A rover's suspension arm must slide in and out to change the wheelbase, then be locked. This piece holds it between two plates.

Datum: the arm's centreline, with x outward from the point nearest the pivot.
- Arm: extruded tube, 30 mm high and 25 wide, starting at x = 60 when fully out. It has 4.2 mm cross holes every 32 mm from x = 94.5, and takes crush sleeves from the inner plate's side.
- The plates are 30 mm apart. Both have 4.5 mm holes at x = 0 and 87, 19 mm above and below the line, and at x = 111 above only.
- The plates' upper edge is 23 mm above the line. The inner plate reaches x = 145 and has 22 mm holes on the line at x = 94.5 and 126.5, through which sleeves, washers and nuts reach the tube. The outer one covers the line only to x = 106 and lies flat on this piece.

A knock on the wheel bends the arm by 72 N m at x = 145. Sand gets everywhere. Two a year, for this hand.

I choose a channel, open toward the inner plate, milled from 6061 flat bar. The plate closes the fourth side, so there is no long tunnel to bore.

The body is 150 x 46 x 30 mm and the channel 30.5 x 25.5, which gives an extruded tube 0.5 mm of play. The two lock bolts take up the play in depth by drawing the tube against the 4.5 mm web. Fully out, the tube still has 85 mm in the guide, so the knock becomes a couple of about 72 / 0.085 = 850 N on the 7.75 mm flanges.

The bolts go through the web at x = 94.5 and 126.5. The first is countersunk because the outer plate covers it; the second stays in the open. Five M4 threads in each face match the plates. The mouth's inner corners have 1.5 mm chamfers to lead the tube in. There is also a 3 mm hole near the mouth.

The model, in CadQuery:

```python
"""Arm guide A. x and y start at the datum, y up; z runs from the inner plate (152) to the outer one (182), with the arm's centreline at z = 165."""

import cadquery as cq

PITCH = {2: 0.4, 2.5: 0.45, 3: 0.5, 4: 0.7, 5: 0.8, 6: 1, 12: 1.5, 16: 1.5}
CLEAR = {2: 2.4, 2.5: 2.9, 3: 3.4, 4: 4.5, 5: 5.5, 6: 6.6}
SUNK = 2.24  # head of an ISO 10642 screw, in diameters

GUIDE_FROM, GUIDE_TO, GUIDE_H, GUIDE_IN, GUIDE_OUT = -5, 145, 46, 152, 182
ARM_H = 30
ARM_W = 25
ARM_PLAY = 0.5
GUIDE_LEAD = 1.5
ARM_IN = GUIDE_IN + ARM_PLAY
ARM_OUT = ARM_IN + ARM_W
GUIDE_WEB = GUIDE_OUT - ARM_OUT
ARM_PITCH = 32
ARM_FIRST = 78.5
GUIDE_SCREWS = [(0, 19), (87, 19), (111, 19), (0, -19), (87, -19)]
ARM_STOPS = [ARM_FIRST + ARM_PITCH * (k + 0.5) for k in range(5)]
HIDDEN_BOLT, OPEN_BOLT = ARM_STOPS[:2]
hand = 1

inner = cq.Workplane("XY", origin=(0, 0, GUIDE_IN))
outer = cq.Workplane("XY", origin=(0, 0, GUIDE_OUT))
middle = (GUIDE_FROM + GUIDE_TO) / 2

channel = inner.center(middle, 0).rect(GUIDE_TO - GUIDE_FROM, ARM_H + ARM_PLAY).extrude(ARM_OUT - GUIDE_IN)
guide = (
    inner.center(middle, 0)
    .rect(GUIDE_TO - GUIDE_FROM, GUIDE_H)
    .extrude(GUIDE_OUT - GUIDE_IN)
    .cut(channel)
)

# lead-in for the arm
guide = (
    guide.edges("|Z")
    .edges(">X")
    .filter(lambda e: abs(e.Center().y) < GUIDE_H / 2 - 1)
    .chamfer(GUIDE_LEAD)
)

# M4 threads from both sides, each with its core drilled deeper
for side, inward in ((outer, -1), (inner, 1)):
    screws = side.pushPoints(GUIDE_SCREWS)
    guide = guide.cut(screws.circle(4 / 2).extrude(inward * 8))
    guide = guide.cut(screws.circle((4 - PITCH[4]) / 2).extrude(inward * (8 + 3 * PITCH[4])))

# holes through the web
guide = (
    guide.copyWorkplane(outer)
    .pushPoints([(HIDDEN_BOLT, 0)])
    .cskHole(CLEAR[4], SUNK * 4, 90, GUIDE_WEB)
    .copyWorkplane(outer)
    .pushPoints([(OPEN_BOLT, 0)])
    .hole(CLEAR[4], GUIDE_WEB)
    .copyWorkplane(outer)
    .pushPoints([(GUIDE_TO - 5, 0)])
    .hole(3, GUIDE_WEB)
)

if hand < 0:
    guide = guide.mirror("YZ")

result = guide
```
